We need the axle of a rocking foot pedal. Take the pedal's mid-plane as datum. Two aluminium lugs on the base, reamed to 6.0 mm, stand from 21.5 to 27.5 mm on either side. Outside them are the zinc treadle's bosses, from 27.9 mm to the skirt's outer face at about 35.3 mm; their bores can be drilled to suit you. The axle must turn with the treadle and run in the lugs.

Between the lugs a nylon friction shoe, 33.4 mm wide, presses down on it with 500 N. The resulting drag of 0.8 N m has to reach the treadle. A player standing on the pedal adds 800 N. The axle goes in last, from one side, through everything. Lubrication is a dry film only. 10,000 a year.

Going in from one side decides the shape. A far end that grips its boss must first pass through two 6.0 mm lugs, so it steps down to a spigot, knurled to 4.6 mm for a 4.5 mm bore. The near end is knurled to 6.1 mm over 6.5 mm for a 6.0 mm bore. Both ends share the drag. The shoulder, 63.3 mm from the near end, meets the far boss and ends the press stroke. A chamfer leads the spigot in.

Between them the pin is 5.95 mm, which gives 0.05 mm of play in the lugs. The shoe bends its middle by 250 N × 16 mm = 4 N m, or 195 MPa. A player over the spigot puts 800 N × 3.7 mm on that, about 330 MPa.

That, and rubbing on nylon without grease, suits 420 stainless steel, turned, hardened and ground on the running length. The 71 mm length brings the ends about flush with the skirt.

The model, in OpenSCAD:

```openscad
// Pivot pin. Knurled at both ends, which share the drag: the thick one, at z = 0, is pressed into the near skirt and the spigot into the far one.

$fn = 96;

PIVOT_D = 6;
PIN_CHAMFER = 0.4;
PIN_L = 71;
PIN_PLAY = 0.05;
PIN_GRIP = 0.1;
KNURL_L = 6.5;
// the pin's far end, knurled too; its shoulder ends the press on the far boss
SPIGOT_D = 4.5;
SPIGOT_L = 7.7;
SPIGOT_LEAD = 0.8;

shank_r = (PIVOT_D - PIN_PLAY) / 2;
knurl_r = (PIVOT_D + PIN_GRIP) / 2;
spigot_r = (SPIGOT_D + PIN_GRIP) / 2;
shoulder_z = -(PIN_L - SPIGOT_L);

module pin() {
    rotate_extrude()
        polygon([
            [0, 0],
            // spigot
            [0, -PIN_L],
            [spigot_r - SPIGOT_LEAD, -PIN_L],
            [spigot_r, -PIN_L + SPIGOT_LEAD],
            [spigot_r, shoulder_z],
            // shank
            [shank_r - PIN_CHAMFER, shoulder_z],
            [shank_r, shoulder_z + PIN_CHAMFER],
            [shank_r, -KNURL_L],
            // knurl
            [knurl_r, -KNURL_L],
            [knurl_r, -PIN_CHAMFER],
            [knurl_r - PIN_CHAMFER, 0]
        ]);
}

pin();
```
